One flat piece links the lever pivot of a gearbox shift to its fork, detent, stops and lamp switch.

Datum: the pivot's axis (mm). The plate swings 30 degrees each way from its middle position.

- Pivot: collar 17 diameter and 3.9 high, with a driving lug 4.5 x 9.5 centred 15.5 out.
- Fork: must move 6 each way. Its T-shaped head is 22.5 long and lies 11.65 to 15.65 from the axis, on a neck 5.5 wide.
- Detent: opposite the fork, 18 out, a sprung cone (40 degrees to its axis, 2 mm tip, 13.95 diameter) must hold both ends and push toward the nearer one.
- Stops: two fixed faces, 32 to 36 out to either side and 12.3 toward the detent.
- Switch: plunger tip 26 out, square to the fork's direction from the axis. Press it 1 mm within 12 degrees of leaving the disengaged end.
- Torque 19 N m, also with the fork blocked.
- Oil splash; 4,000 a year.

With the fork blocked, 19 N m on a 12 mm arm puts 1.6 kN on one horn of the notch. That calls for a hard skin on a strong core: 16MnCr5, cut from plate, case-hardened to 58 HRC and ground to 3.9 mm.

The notch is an arc of radius 12 mm centred 12 mm from the pivot, since 12 × sin 30° = 6 mm each way. Its inner corners have a 2 mm radius, because the horn bends there. I estimate about 1,440 MPa at that root, still to be tested.

The detent window has a 13.4 mm lobe for each end and tapers to a narrow waist between them. The cone is therefore lifted toward mid-swing and drives the plate on from there.

Two ears, 7 mm wide, meet the stops. The rim rises from 25 to 28 mm radius along a ramp, which takes up the plunger's 1 mm gap and then presses it 2 mm.

The outline is symmetrical, with a slot for the lug on both sides, so the plate fits either face up.

The model, in FreeCAD:

```python
"""Fork plate."""

import math
import FreeCAD as App
import Part
from FreeCAD import Vector

STROKE = 12
SWING = 60
PLATE_T = 3.9
PLATE_R = 28
PLATE_HOLE = 17.5
HORN_R, RAMP_TOP, RAMP_FOOT = 25, -14, -30  # the ramp on the plate's rim closes the switch soon after the plate leaves the disengaged end
STOP_AT, STOP_W = (35.3, 12.4), 7  # the tip of the plate's ear from the pivot, where it lies on its stop
THROW = STROKE / 2 / math.sin(math.radians(SWING / 2))  # from the pivot to the middle of the plate's round notch
JAW_R, JAW_FLOOR, JAW_PLAY, JAW_ROOT_R = 12, 11.25, 0.4, 2
DETENT_R, LOBE_D, WAIST = 18, 13.4, 2.2
SLOT_X = 15.5
SLOT_W = 5
SLOT_L = 10
TONGUE_W = 5.5

ORIGIN, X, Z = Vector(0, 0, 0), Vector(1, 0, 0), Vector(0, 0, 1)


def spoke(r, degrees):
    return Vector(r * math.cos(math.radians(degrees)), r * math.sin(math.radians(degrees)), 0)


def extrude_outline(curves):
    wire = Part.Wire([curve.toShape() for curve in curves])
    return Part.Face(wire).extrude(Z * PLATE_T)


def upright_edges(shape):
    return [e for e in shape.Edges if abs(e.tangentAt(e.FirstParameter).z) > 0.99]


def detent_lobe():
    """Half of the plate's window: it widens evenly from the waist, so that the sprung cone drives the lever home from any place."""
    lean = math.degrees(math.asin((LOBE_D - WAIST) / DETENT_R / math.radians(SWING)))
    cones = [(90 - k * SWING / 2, (WAIST + k * (LOBE_D - WAIST)) / 2) for k in (0, 0.5, 1)]
    outer, inner = [[spoke(DETENT_R, angle) + spoke(r, angle + side) for angle, r in cones] for side in (lean, 180 - lean)]
    end = 90 - SWING / 2
    return extrude_outline([
        Part.Arc(outer[0], outer[1], outer[2]),
        Part.Arc(outer[2], spoke(DETENT_R, end) + spoke(LOBE_D / 2, end - 90), inner[2]),
        Part.Arc(inner[2], inner[1], inner[0]),
        Part.LineSegment(inner[0], outer[0]),
    ])


top, foot = spoke(PLATE_R, RAMP_TOP), spoke(HORN_R, RAMP_FOOT)
left_top, left_foot = Vector(-top.x, top.y, 0), Vector(-foot.x, foot.y, 0)
mouth = ((STROKE - TONGUE_W) / 2 - JAW_PLAY) / math.sin(math.radians(SWING / 2))

plate = extrude_outline([
    Part.LineSegment(foot, top),
    Part.Arc(top, Vector(0, PLATE_R, 0), left_top),
    Part.LineSegment(left_top, left_foot),
    Part.Arc(left_foot, Vector(0, -HORN_R, 0), foot),
])

# the ears take the lever's force at the ends of its swing
ear = Part.makeBox(DETENT_R, STOP_W, PLATE_T, Vector(STOP_AT[0] - DETENT_R, STOP_AT[1], 0))
ear = ear.makeFillet(1, upright_edges(ear))
right_ear = ear.rotated(ORIGIN, Z, SWING / 2)
left_ear = ear.mirror(ORIGIN, X).rotated(ORIGIN, Z, -SWING / 2)
plate = plate.fuse(right_ear).fuse(left_ear).removeSplitter()
rim_corners = [
    e for e in upright_edges(plate)
    if abs(math.hypot(e.CenterOfMass.x, e.CenterOfMass.y) - PLATE_R) < 0.01 and abs(e.CenterOfMass.x) > 1
]
plate = plate.makeFillet(4, rim_corners)

# the horns clear the fork's neck at both ends of the swing
apex = Vector(0, -mouth, 0)
neck_points = [apex] + [apex + spoke(PLATE_R, side * SWING / 2 - 90) for side in (-1, 1)] + [apex]
neck = Part.Face(Part.makePolygon(neck_points)).extrude(Z * PLATE_T)
# turned so that the cylinder's seam falls inside the neck
jaw = Part.makeCylinder(JAW_R, PLATE_T, Vector(0, -THROW, 0)).rotated(Vector(0, -THROW, 0), Z, -90)
notch = jaw.fuse(neck).removeSplitter().cut(Part.makeCylinder(JAW_FLOOR, PLATE_T))
plate = plate.cut(notch)
horn_tips = [
    e for e in upright_edges(plate)
    if e.CenterOfMass.y < -THROW and 1 < abs(e.CenterOfMass.x) < JAW_R
]
plate = plate.makeFillet(0.8, horn_tips)
# the horns' roots take the lever's force when the fork is blocked
horn_roots = [
    e for e in upright_edges(plate)
    if -THROW < e.CenterOfMass.y < 0 and 1 < abs(e.CenterOfMass.x) < JAW_R
]
plate = plate.makeFillet(JAW_ROOT_R, horn_roots)

slot = Part.makeBox(SLOT_W, SLOT_L, PLATE_T, Vector(SLOT_X - SLOT_W / 2, -SLOT_L / 2, 0))
slot = slot.makeFillet(1, upright_edges(slot))
lobe = detent_lobe()
plate = plate.cut(Part.makeCylinder(PLATE_HOLE / 2, PLATE_T))
for opening in (slot, lobe):
    plate = plate.cut(opening).cut(opening.mirror(ORIGIN, X))

result = plate
Part.show(result)
```
